- Swings in a robot's fork and carries a hollow torch shaft with its gearing. Origin on the bend axis (y); x forward, z up.
- Fork faces: y ±45.
- Left: reducer output, 68 mm, face at y 39; six M4 threads and a 4 mm dowel on a 58 mm circle.
- Right: bearing cartridge, 26 mm, flange seat y −36; four M3 on 37 mm. Mitre gears, 21.4 mm, meet at the origin.
- Axis x 0: bearing sleeve, 25 mm, flange seat z −116; reducer, 50 mm body, seat z −141, six M3 on 64 mm.
- Axis x 80: bearings, 66 mm, stacked 26 mm up from z −141, held by a plate.
- Gears, 82.5 mm, on both axes down to z −161, with 0.08 mm play; cover on z −164.
- Peak 51 N m about the bend axis; grease inside, spatter outside; 400 a year.

The gears' small play depends on two parallel axes exactly 80 mm apart. I therefore cut the bores for sleeve, reducer and bearings, and both 85 mm gear rooms, from below in one set-up.

The shape is a hub and neck over a flat gear housing, hollow throughout, so it is a cored sand casting in A356. The neck measures 46 × 80 mm. At 51 N m that is about 2 MPa, so the bores inside set its size and not the load. Ribs lead it into the housing.

The hub is faced at y 41 and −36, which leaves 4 mm to the fork on the left and room for the cartridge's flange on the right. The left reducer hides its own screws, so they go in from the right through 8 mm ways, 61 mm deep, with 14 mm of metal left under their heads.

The bearing bore is 25.7 mm deep. The stack stands out by 0.3 mm, so the plate clamps the bearings and not the casting.

The part in build123d (millimetres):

```python
"""Wrist body."""

import math
from collections import namedtuple
from functools import cache
from build123d import *

TWIST_X = 80
DRAFT = 1.5
STOCK = 3  # on machined faces of castings
LEAD_IN = 0.5
GRIP = 0.01  # a pressed bearing's bore in its housing is this much under the ring, and its journal half as much over
WRIST_DOWEL = (4, 12)
ZERO_PIN = 4
PITCH = {3: 0.5, 4: 0.7, 5: 0.8, 6: 1, 8: 1.25, 10: 1.5, 12: 1.75, 14: 2, 16: 2}
CLEARANCE = {3: 3.4, 4: 4.5, 5: 5.5, 6: 6.6, 8: 9, 10: 11, 14: 15.5, 16: 18}
X, Y, Z = Vector(1, 0, 0), Vector(0, 1, 0), Vector(0, 0, 1)
Reducer = namedtuple("Reducer", "flange flange_t pcd count screw body body_l back output reach setback", defaults=[0])  # setback: from its back to a coaxial motor
BEND_REDUCER = Reducer(92, 6, 83, 8, 4, 74, 8, 12, 68, 15)
TWIST_REDUCER = Reducer(72, 6, 64, 6, 3, 50, 16, 16, 40, 10)
Bearing = namedtuple("Bearing", "bore outside width inner_ring")
TWIST_BEARING = Bearing(50, 66, 8, 55.6)
BEND_SEAT_Y = 54
BEND_ZERO = (64, 10)  # the pin's hole in the lug, from the bend axis; it meets the wrist's at -90 degrees
WRIST_HUB_D, WRIST_RIGHT, WRIST_LEFT = 76, -36, 41
WRIST_NECK, WRIST_NECK_HALF = 46, 40  # hub and neck stay 4 or more from the fork's raw faces
WRIST_BACK, WRIST_HALF, WRIST_TOP, WRIST_BOTTOM, WRIST_BOSS_TOP = -47, 49, -127, -164, -107
WRIST_POCKET_D = 85
WRIST_CEILING = -141
WRIST_FRONT, WRIST_FRONT_R, GUSSET_Y = TWIST_X + 50, 32, (28, 36)
SLEEVE_OD = 25
SLEEVE_PCD = 35
SLEEVE_SEAT = -116
CARTRIDGE_D = 26
CARTRIDGE_PCD = 37
SPACER_L = 10
NIP = 0.3


def spot(x, y, z, normal=Z):
    """A place on a face, with its z along the face's normal."""
    along = Y if abs(normal.X) > 0.99 else X - normal * normal.X
    return Plane((x, y, z), along, normal).location


def ring(place, pcd, count, start=0):
    return [place * Rot(0, 0, start + 360 * k / count) * Pos(pcd / 2, 0) for k in range(count)]


def contour(points):
    """A face through corners (x, y) or (x, y, radius)."""
    ends = []
    for k, point in enumerate(points):
        here, radius = Vector(*point[:2]), point[2] if len(point) > 2 else 0
        back, on = ((Vector(*points[(k + i) % len(points)][:2]) - here).normalized() for i in (-1, 1))
        half = math.radians(back.get_angle(on)) / 2
        run = radius / math.tan(half)
        crown = here + (back + on).normalized() * radius * (1 / math.sin(half) - 1) if radius else None
        ends.append((here + back * run, crown, here + on * run))
    edges = []
    for (start, crown, end), following in zip(ends, ends[1:] + ends[:1]):
        if crown is not None:
            edges.append(Edge.make_three_point_arc(start, crown, end))
        if (following[0] - end).length > 1e-6:
            edges.append(Edge.make_line(end, following[0]))
    return upward(edges)


def upward(edges):
    face = Face(Wire(edges))
    return face if face.normal_at().Z > 0 else Face(Wire([edge.reversed() for edge in reversed(edges)]))


def oblong(x0, x1, y0, y1, radius=0):
    return contour([(x0, y0, radius), (x1, y0, radius), (x1, y1, radius), (x0, y1, radius)])


def panel(size, radius=0, x=0, y=0):
    return oblong(x - size[0] / 2, x + size[0] / 2, y - size[1] / 2, y + size[1] / 2, radius)


def disc(d, x=0, y=0):
    return Face(Wire.make_circle(d / 2, Plane((x, y, 0))))


def slab(outline, z0, z1):
    return Solid.extrude(Pos(0, 0, z0) * outline, (0, 0, z1 - z0))


def rod(d, z0, z1):
    return slab(disc(d), z0, z1)


def tapered(outline, z0, z1, edge=0, draft=DRAFT):
    """The outline at z0, narrowing toward z1, where its edge is rounded."""
    solid = slab(outline, 0, abs(z1 - z0))
    solid = solid.draft(solid.faces().sort_by(Axis.Z)[1:-1], Plane.XY, draft)
    if edge:
        solid = solid.fillet(edge, solid.faces().sort_by(Axis.Z)[-1].edges())
    return Pos(0, 0, z0) * (solid if z1 > z0 else solid.mirror(Plane.XY))


def drafted(outline, y0, y1, edge=0, parting=0, draft=DRAFT):
    """A side outline (x, z) that is full size on the parting plane and narrows toward y0 and y1."""
    halves = [Plane.XZ * tapered(outline, -parting, -y, edge, draft) for y in (y0, y1) if y != parting]
    return halves[0].fuse(halves[1]) if len(halves) > 1 else halves[0]


def turned(profile):
    """A profile of (radius, z) or (radius, z, corner radius) about z."""
    return Solid.revolve(Plane.XZ * contour(profile), 360, Axis.Z)


Cut = namedtuple("Cut", "kind places size depth above more")


def faced(places, size, stock=2 * STOCK, band=None):
    """A flat, round or of an outline; band is how far in from its edge there is metal."""
    return Cut("face", places, size, 0, stock, band)


def bored(places, d, depth, cored=0, above=0):
    """A seat of H7 with a lead-in."""
    return Cut("bore", places, d, depth, above, cored)


def milled(places, d, depth, cored=0, above=0):
    """A round recess that fits nothing."""
    return Cut("recess", places, d, depth, above, cored)


def drilled(places, d, depth, above=0):
    return Cut("drill", places, d, depth, above, None)


def sunk(places, d, depth, above=0):
    """A counterbore or spot face."""
    return Cut("sink", places, d, depth, above, None)


def reamed(places, d, depth):
    return Cut("ream", places, d, depth, 0, None)


def dowelled(places, dowel, spare=0):
    """Holes for half a dowel."""
    return reamed(places, dowel[0], dowel[1] / 2 + spare)


def tapped(places, d, depth, pitch=None, above=0):
    return Cut("tap", places, d, depth, above, pitch or PITCH[d])


def cut_shape(cut):
    if cut.kind == "face":
        return slab(cut.size if isinstance(cut.size, Face) else disc(cut.size), 0, cut.above)
    r, top, floor = cut.size / 2, cut.above + 0.01, -cut.depth
    wall = [(r, top), (r, floor), (0, floor)]
    if cut.kind == "bore":
        wall[:1] = [(r + LEAD_IN, top), (r + LEAD_IN, 0), (r, -LEAD_IN)]
    if cut.kind == "tap":
        wall[2:] = [(r - cut.more / 2, floor), (r - cut.more / 2, floor - 2 * cut.more), (0, floor - 2 * cut.more)]
    return turned([(0, top), *wall])


def machine(cuts):
    """Takes a table of machined features out of the part that is being built: flats, then bores, then holes."""
    for kinds in (("face",), ("bore", "recess", "sink"), ("drill", "ream", "tap")):
        shapes = [place * shape for cut in cuts.values() if cut.kind in kinds for shape in [cut_shape(cut)] for place in cut.places]
        if shapes:
            add(shapes, mode=Mode.SUBTRACT)


def case_screws(place, reducer):
    return ring(place, reducer.pcd, reducer.count, 180 / reducer.count)


SIDES = (1, -1)  # left for the bend drive, right for the twist drive
HUB_RIGHT, HUB_LEFT = spot(0, WRIST_RIGHT, 0, -Y), spot(0, WRIST_LEFT, 0, Y)
BEND_OUTPUT_Y = BEND_SEAT_Y - BEND_REDUCER.reach
BEND_OUTPUT = [Rot(0, 0, a) * Pos(29, 0) for a in (0, 45, 135, 180, 225, 315)]
BEND_DOWEL, BEND_DOWEL_SINK = Pos(0, -29), 1  # sunk this much over half its length, it passes the fork as the wrist goes in
BEND_DOWEL_SEAT = spot(0, BEND_OUTPUT_Y, BEND_DOWEL.position.Y, Y)
BEND_SINK = BEND_OUTPUT_Y - 14 - WRIST_RIGHT
WRIST_UNDERSIDE = spot(0, 0, WRIST_BOTTOM, -Z)
TWIST_SEAT, TWIST_BEARING_SEAT = spot(0, 0, WRIST_CEILING, -Z), spot(TWIST_X, 0, WRIST_CEILING, -Z)
BEARING_STACK = 2 * TWIST_BEARING.width + SPACER_L
WRIST_COVER_SCREWS = [Pos(x, side * y) for x, y in ((-37, 38), (TWIST_X / 2, 38), (TWIST_X + 35, 35)) for side in SIDES]
WRIST_COVER_DOWELS = [Pos(TWIST_X / 2, side * 27) for side in SIDES]
RETAINER_SCREWS, SLEEVE_SCREWS = ring(Location(), 75, 4, 45), ring(Location(), SLEEVE_PCD, 3, 30)
SLEEVE_FACE, MITRE_FILL, WRIST_ZERO = spot(0, 0, SLEEVE_SEAT, -Z), spot(0, 0, WRIST_HUB_D / 2), spot(BEND_ZERO[1], -WRIST_NECK_HALF - 1, -BEND_ZERO[0], -Y)
BOSS_SCREW = Pos(TWIST_X + 4, 0, WRIST_BOSS_TOP) * Rot(DRAFT, 0, 0) * Pos(0, -36.5)  # ties down the torch cable's sleeve
CARTRIDGE_SCREWS = ring(Location(), CARTRIDGE_PCD, 4, 45)
WRIST_VENT, WRIST_NIPPLE = (spot(30, side * WRIST_HALF, -135, Y * side) for side in SIDES)
WRIST_CUTS = {
    "underside": faced([WRIST_UNDERSIDE * Pos(TWIST_X / 2, 0)], panel((194, 116), 12)),
    "gear rooms": milled([WRIST_UNDERSIDE, WRIST_UNDERSIDE * Pos(TWIST_X, 0)], WRIST_POCKET_D, WRIST_CEILING - WRIST_BOTTOM, cored=-2 * STOCK),
    "reducer pilot": bored([TWIST_SEAT], TWIST_REDUCER.body, SLEEVE_SEAT - WRIST_CEILING, cored=-2 * STOCK),
    "twist bearings": bored([TWIST_BEARING_SEAT], TWIST_BEARING.outside - GRIP, BEARING_STACK - NIP, cored=54),
    "lock nut's way": milled([TWIST_BEARING_SEAT * Pos(0, 0, NIP - BEARING_STACK)], 60, 10, cored=54),
    "sleeve's mouth": bored([SLEEVE_FACE], SLEEVE_OD, 4, cored=19), "sleeve": reamed([SLEEVE_FACE], SLEEVE_OD, -SLEEVE_SEAT),
    "sleeve screws": tapped([SLEEVE_FACE * p for p in SLEEVE_SCREWS], 3, 7.5),
    "reducer screws": tapped(case_screws(TWIST_SEAT, TWIST_REDUCER), 3, 7.5),
    "retainer screws": tapped([TWIST_BEARING_SEAT * p for p in RETAINER_SCREWS], 3, 7.5),
    "cover screws": tapped([WRIST_UNDERSIDE * p for p in WRIST_COVER_SCREWS], 4, 10), "cover dowels": dowelled([WRIST_UNDERSIDE * p for p in WRIST_COVER_DOWELS], WRIST_DOWEL),
    "right hub face": faced([HUB_RIGHT], WRIST_HUB_D + 4, 9), "cartridge": bored([HUB_RIGHT], CARTRIDGE_D, 50, cored=18),
    "cartridge screws": tapped([HUB_RIGHT * p for p in CARTRIDGE_SCREWS], 3, 8.5),
    "bend screws' heads": sunk([HUB_RIGHT * p for p in BEND_OUTPUT], 8, BEND_SINK),
    "left hub face": faced([HUB_LEFT], WRIST_HUB_D + 4), "bend pilot": bored([HUB_LEFT], BEND_REDUCER.output, WRIST_LEFT - BEND_OUTPUT_Y, cored=16),
    "bend screws": drilled([HUB_LEFT * Pos(0, 0, BEND_OUTPUT_Y - WRIST_LEFT) * p for p in BEND_OUTPUT], CLEARANCE[4], 15),
    "bend dowel": dowelled([BEND_DOWEL_SEAT], WRIST_DOWEL, BEND_DOWEL_SINK),
    "zero pin": reamed([WRIST_ZERO], ZERO_PIN, 8), "boss screw": tapped([BOSS_SCREW], 4, 7.5),
    "grease ways": drilled([WRIST_NIPPLE, WRIST_VENT, MITRE_FILL], 4, 27), "grease ports": drilled([spot(30, side * 26, WRIST_CEILING, -Z) for side in SIDES], 4, 8),
    "grease nipple and plugs": tapped([WRIST_NIPPLE, WRIST_VENT, MITRE_FILL], 6, 9)}


@cache
def wrist_body():
    neck = WRIST_NECK / 2
    with BuildPart() as wrist:
        add(drafted(oblong(WRIST_BACK, TWIST_X + 70, WRIST_BOTTOM - 4, WRIST_TOP, 5), -WRIST_HALF, WRIST_HALF, edge=3))
        add(slab(contour([(-60, -50), (WRIST_FRONT - 1.5, -50, WRIST_FRONT_R), (WRIST_FRONT, 0), (WRIST_FRONT - 1.5, 50, WRIST_FRONT_R), (-60, 50)]), -180, -100), mode=Mode.INTERSECT)
        for side in SIDES:
            add(drafted(oblong(-30, 8, WRIST_BOTTOM + 5, WRIST_TOP - 6, 3), side * 45.5, side * 50, parting=side * 50, draft=8), mode=Mode.SUBTRACT)
        add(drafted(contour([(WRIST_BACK + 2, -135), (52, -135), (neck, -86, 25), (neck, -10), (-neck, -10), (-neck, -86, 25)]), -WRIST_NECK_HALF, WRIST_NECK_HALF, edge=3))
        add(drafted(disc(WRIST_HUB_D), WRIST_RIGHT - STOCK, WRIST_LEFT + STOCK))
        add(WRIST_ZERO * tapered(disc(12), -3, 0, draft=5))
        add(Pos(TWIST_X, 0) * rod(84, -135, -100) & drafted(oblong(0, 140, -140, WRIST_BOSS_TOP), -60, 60))
        for side in SIDES:
            add(drafted(contour([(15, -32), (27, -32), (72, -118), (72, -135), (15, -135)]), side * GUSSET_Y[0], side * GUSSET_Y[1], parting=side * GUSSET_Y[0], draft=3))
    return wrist.part


@cache
def wrist_room():
    """The gear rooms and shaft ways as cored, with their core prints."""
    pocket = WRIST_POCKET_D - 2 * STOCK
    with BuildPart() as room:
        add(slab(disc(pocket) + oblong(0, TWIST_X, -10, 10) + disc(pocket, TWIST_X), -200, WRIST_CEILING - STOCK))
        add([rod(TWIST_REDUCER.body - 2 * STOCK, -150, SLEEVE_SEAT - STOCK), rod(SLEEVE_OD - 2 * STOCK, -150, 0), Pos(TWIST_X, 0) * rod(54, -150, -80)])
        add(drafted(oblong(-80, 150, -192, 20), -60, 60), mode=Mode.INTERSECT)
        add(drafted(disc(20), WRIST_RIGHT - 22, WRIST_LEFT + 22, draft=1.2))
    return room.part


with BuildPart() as wrist:
    add(wrist_body())
    add(wrist_room(), mode=Mode.SUBTRACT)
    machine(WRIST_CUTS)

result = wrist.part
```
